This floor carries a robot's electronics and its upper body, some 50 kg with goods. Origin at its centre, front at -y.

M8 posts below at (±100,±80), (±124,-142); M8 posts above at (±80,±80). M6 rods: (±143,-58), and radius 235.6, 10° either side of each wheel; M6 antenna (-150,105). M4 shell blocks beneath: radius 227.9, ±20° and ±65° from front and rear; radius 224.6, ±90°. Lidar, M3 from below, 40 square at y -168.

Screwed on from above: driver M4, 124 x 44 at y 140; computer M3, 124 x 90; inertial unit M3 (±17,92); sensor brackets M3 (±146,-123), (±166,-123), their 38 mm wide tongues, with the sensors on them, dipping below deck level forward of y -135. Circuit boards at x 155 (holes 91 x 151) and -155 (61 x 91), 15 mm up.

Cables: 40 mm grommets (±98,152), (-75,-135). Bumper screws are driven from above at radius 227.9, ±11° and ±47°. A 3 mm thick band, outside radius 243.7, has 19 mm tabs at 0, ±55, ±90, ±120, 180°. The shell's inside radius is 244. 300 yearly.

With this many units on one floor, hole positions matter most, and a single laser-cut sheet gets them right together. It is 3 mm mild steel, zinc plated. Each upper post stands only 20 mm from a lower one, so the body's weight crosses the sheet over a short lever and 3 mm is enough.

The disc's radius is 243.5 mm, just inside the shell. Eight notches in the rim take the band's tabs. Two wider ones, 40 mm across, let the dipping sensors look down past the edge.

Units that are screwed on from above get M3 and M4 threads in the sheet itself, since nuts under it would be out of reach once the shell is on. The boards stand on clinched standoffs in 4.2 mm holes, which keeps them off the metal without loose nuts. Posts, rods, blocks and lidar get clearance holes. Two 12 mm holes near the front let a key through to the bumper's middle screws. The outer two are reached through the wide notches, before the sensors go on.

The model, in build123d:

```python
"""Deck."""

import math
from build123d import *

WALL = 3  # formed shells
BOND = 0.1  # glue line
CLEAR = {3: 3.4, 4: 4.5, 5: 5.5, 6: 6.6, 8: 9}  # ISO 273 medium
BASE_R = 247
BEAM_X = (148, 164)
BAND_R = 243.7
BAND_T = 3
BAND_TABS, REAR_BAND_TABS, BAND_TAB_W = (-90, -55, 0, 55, 90), (-60, 0, 60), 20
BUMPER_TRAVEL = 6
DECK_T = 3
DECK_R = 243.5
LOWER_POSTS, LOWER_POST_D = [(x, y) for x in (-100, 100) for y in (-80, 80)], 20
UPPER_POSTS = [(x, y) for x in (-80, 80) for y in (-80, 80)]
BLOCK_HOLE = 16
SHELL_BLOCK_ANGLES, BUMPER_BLOCK_ANGLES = (-65, -20, 20, 65), (-47, -11, 11, 47)
COVER_ROD_ANGLE = 10  # a steel rod backs each wheel cover so far before and behind its middle
ARM_X = 143
ROD_Y = -58
ROD_D = 10
SLIDE_BACK = -158
STOP_POSTS = [(x, SLIDE_BACK + BUMPER_TRAVEL + LOWER_POST_D / 2) for x in (-124, 124)]  # steel, held by plate and deck: they take the blow
DRIVER_Y = 140
DRIVER_PITCH = (124, 44)
FRONT_CLIFF = (36, 11, 16)
CLIFF_BRACKET_Y = -136
CLIFF_BRACKET_FOOT = 20
LIDAR_Y = -168
LIDAR_PITCH = 40
COMPUTER_PITCH = (124, 90)
IMU_Y = 92
IMU_PITCH = 34
ANTENNA = (-150, 105)
BOARD_X = 155
BOARD_MARGIN = 4.5
POWER_BOARD, CONTROL_BOARD = (100, 160), (70, 100)
DECK_PORTS, PORT_D = [(-98, 152), (98, 152), (-75, -135)], 40


def sin(degrees):
    return math.sin(math.radians(degrees))


def cos(degrees):
    return math.cos(math.radians(degrees))


def grid(dx, dy, x=0, y=0):
    """The four corners of a hole pattern."""
    return [(x + i * dx / 2, y + j * dy / 2) for i in (-1, 1) for j in (-1, 1)]


def round_base(radius, angle):
    """A point in plan, at an angle from straight ahead."""
    return radius * sin(angle), -radius * cos(angle)


def around(radius, angles):
    """Points at the front, and their like at the rear."""
    return [round_base(radius, angle + turn) for turn in (0, 180) for angle in angles]


BLOCK_FACE_R = BASE_R - WALL - BOND
LIGHT_BLOCK_FACE_R = BAND_R - BAND_T - BOND
RODS = [(ARM_X, ROD_Y), (-ARM_X, ROD_Y)]
COVER_RODS = around(LIGHT_BLOCK_FACE_R - ROD_D / 2, (90 - COVER_ROD_ANGLE, 90 + COVER_ROD_ANGLE))
DRIVER_SCREWS = grid(*DRIVER_PITCH, y=DRIVER_Y)
FRONT_CLIFF_XS = [side * sum(BEAM_X) / 2 for side in (1, -1)]
CLIFF_FOOT_HOLES = [(x, CLIFF_BRACKET_FOOT - 7) for x in (-10, 10)]
CLIFF_BRACKET_SCREWS = [(middle + x, CLIFF_BRACKET_Y + y) for middle in FRONT_CLIFF_XS for x, y in CLIFF_FOOT_HOLES]
LIDAR_SCREWS = grid(LIDAR_PITCH, LIDAR_PITCH, y=LIDAR_Y)
COMPUTER_SCREWS = grid(*COMPUTER_PITCH)
IMU_SCREWS = [(-IMU_PITCH / 2, IMU_Y), (IMU_PITCH / 2, IMU_Y)]
BLOCK_SCREWS = around(BLOCK_FACE_R - BLOCK_HOLE, SHELL_BLOCK_ANGLES) + around(LIGHT_BLOCK_FACE_R - BLOCK_HOLE, [90])
BUMPER_SCREWS = [round_base(BLOCK_FACE_R - BLOCK_HOLE, angle) for angle in BUMPER_BLOCK_ANGLES]


def board_holes(size, x=0):
    return grid(size[0] - 2 * BOARD_MARGIN, size[1] - 2 * BOARD_MARGIN, x)


BOARD_SCREWS = board_holes(POWER_BOARD, BOARD_X) + board_holes(CONTROL_BOARD, -BOARD_X)
STANDOFF_D, ACCESS_HOLE = 4.2, 12
DECK_THREADS = {4: DRIVER_SCREWS, 3: COMPUTER_SCREWS + IMU_SCREWS + CLIFF_BRACKET_SCREWS}


def pierced(outline, thickness, holes):
    """A plate with holes given as (diameter, points). A hole of a screw's own size is tapped."""
    with BuildPart() as plate:
        with BuildSketch():
            add(outline)
            for diameter, points in holes:
                with Locations(*points):
                    Circle(diameter / 2, mode=Mode.SUBTRACT)
        extrude(amount=thickness)
    return plate.part


with BuildSketch() as outline:
    Circle(DECK_R)
    for angle in (*BAND_TABS, *(180 + a for a in REAR_BAND_TABS)):
        with Locations(Rot(0, 0, angle) * Pos(0, -DECK_R)):
            Rectangle(BAND_TAB_W, 2 * (DECK_R - BAND_R + BAND_T + 0.4), mode=Mode.SUBTRACT)
    with Locations(*[(x, CLIFF_BRACKET_Y + 1) for x in FRONT_CLIFF_XS]):
        RectangleRounded(FRONT_CLIFF[0] + 4, 100, 1.5, align=(Align.CENTER, Align.MAX), mode=Mode.SUBTRACT)

result = pierced(outline.sketch, DECK_T, [
    (CLEAR[8], LOWER_POSTS + STOP_POSTS + UPPER_POSTS), (CLEAR[6], [*RODS, *COVER_RODS, ANTENNA]), (CLEAR[4], BLOCK_SCREWS), (CLEAR[3], LIDAR_SCREWS),
    (PORT_D, DECK_PORTS), (ACCESS_HOLE, BUMPER_SCREWS[1:3]), (STANDOFF_D, BOARD_SCREWS), *DECK_THREADS.items()])
```
